The side wall of our band saw's base has a round 70 mm outlet, where a customer can fit a chip screw later. Until then it needs a cover, which is taken off once and not used again.

The outlet's centre is the datum. The wall is flat and upright, and two M5 threads lie 45 mm to the left and right of the centre, on a level line. The wall's top edge is 46 mm above the centre, and the cover must stay below it.

The outlet lies well above the coolant in the sump, so the cover meets only splashes and stray chips from inside. It carries no load. Make it cheap: 400 a year.

All this cover has to do is stop splashes and chips, so it is a flat piece of 1.5 mm DC01 sheet, laser cut and painted. There is no liquid standing behind it, and it needs neither a bend nor a gasket.

It measures 110 x 84 mm. The height laps the 70 mm outlet by 7 mm above and below, and leaves 4 mm to the wall's top edge. The length is set by the screws: they sit 45 mm from the centre, with 10 mm of sheet beyond each.

The two holes are 5.5 mm, so that M5 screws find their threads without fitting. Two are enough for a cover without load. The corners are rounded to 6 mm.

The model, in OpenSCAD:

```openscad
// Outlet blank.

$fn = 96;

panel_t = 1.5;
panel_hole = 5.5;
outlet_screws = 90;
width = 110;
height = 84;
corner_r = 6;
eps = 0.01;

module rounded_rect(size, r) {
    offset(r) square([size.x - 2 * r, size.y - 2 * r], center = true);
}

linear_extrude(panel_t)
    difference() {
        rounded_rect([width, height], corner_r);
        for (s = [-1, 1])
            translate([s * outlet_screws / 2, 0]) circle(d = panel_hole);
    }
```
